A small tension spring holds a pawl down in a switch drive. We need the fixed post for its other end.

The post stands on the rear of a 4.76 mm steel plate, in an 8.2 mm hole that is open in front. The spring's hook is of 1 mm wire and must sit 25.1 mm behind the plate, level with its hook on the pawl, and must not slip off. A cam of 45.5 mm radius turns past, 13.5 to 19.9 mm behind the plate. Its shaft is 53 mm from the post's axis, which leaves 7.5 mm.

With the pawl lifted, the spring is stretched by 10.7 mm at 2.5 N/mm and pulls with 27 N, square to the post. It does so for 1,000 operations, indoors at -25 to 40 °C.

Please plan for 3,000 posts a year.

The load is only 27 N, so reach and clearance set the shape. The post is turned from free-cutting hexagon bar and zinc plated.

The hexagon is 11.1 mm across flats and 19.9 mm long. It gives a spanner a hold, and its corners stay 1.1 mm clear of the cam. Beyond the cam's layer the post steps down to 6.35 mm. A groove there, 2.5 mm wide and 3.5 mm in diameter, is centred 25.1 mm behind the plate. It takes the 1 mm hook with room to swivel, and the 2 mm rim behind it stops the hook slipping off.

An M8 tail, 15 mm long, passes through the plate to a washer and nut in front. Its relief lies inside the plate, so the hexagon seats flat. Even if the 6 mm neck had to carry all the bending, 27 N x 25.1 mm = 0.68 N m would give only about 32 MPa.

CAD program (CadQuery, mm):

```python
"""Spring post. z = 0 is the front end of the tail; the plate's rear face is at z = 15, and z points rearward."""

import math

import cadquery as cq

PLATE = 3.42
HEAVY = 6.35
LEVER_T = 9.53
NOSE_Y = 348
STUD_L = 30
PILLAR_L = 87
BLACK_Y = -NOSE_Y
REAR_Y = BLACK_Y - PLATE - STUD_L
FRONT_Y = REAR_Y - PLATE - PILLAR_L
ANCHOR_AF = 11.112
BUSH_T = 1.5
ANCHOR_D = 6.35
LINK_GAP = 0.5
STAND_OFF = 2 * BUSH_T + LINK_GAP
TRIGGER_Y = FRONT_Y + STAND_OFF + LEVER_T
PAWL_Y = TRIGGER_Y + LINK_GAP + HEAVY
RELIEF = {8: (6, 2.5), 12: (9.2, 4.15), 16: (13.6, 3.15)}


def length_of(steps):
    return sum(step[1] for step in steps)


TAIL_L = 15
M8_TAIL = [(8, TAIL_L - RELIEF[8][1], 0.9), RELIEF[8]]
HOOK_SEAT = [(ANCHOR_D, 4), (3.5, 2.5), (ANCHOR_D, 2)]
SPRING_POST = [*M8_TAIL, (13, PAWL_Y - FRONT_Y, 1), *HOOK_SEAT]


def grooves_of(steps):
    return [k for k in range(1, len(steps) - 1) if steps[k][0] < min(steps[k - 1][0], steps[k + 1][0])]


def contour(steps):
    """Corners (radius, z) of a turned piece; ends and shoulders are chamfered, flanks of grooves are not."""
    points, z, grooves = [], 0, grooves_of(steps)
    for k, (d, length, *given) in enumerate(steps):
        edge = given[0] if given else 0.5
        low, high = (edge * (j not in grooves and (not 0 <= j < len(steps) or steps[j][0] < d)) for j in (k - 1, k + 1))
        points += dict.fromkeys([(d / 2 - low, z), (d / 2, z + low), (d / 2, z + length - high), (d / 2 - high, z + length)])
        z += length
    return points


steps = SPRING_POST
across_flats = ANCHOR_AF

hexagon = cq.Workplane("XY").polygon(6, across_flats / math.cos(math.pi / 6)).extrude(length_of(steps))

result = (
    cq.Workplane("XZ")
    .polyline([(0, 0), *contour(steps), (0, length_of(steps))])
    .close()
    .revolve(360, (0, 0, 0), (0, 1, 0))
    .intersect(hexagon)
)
```
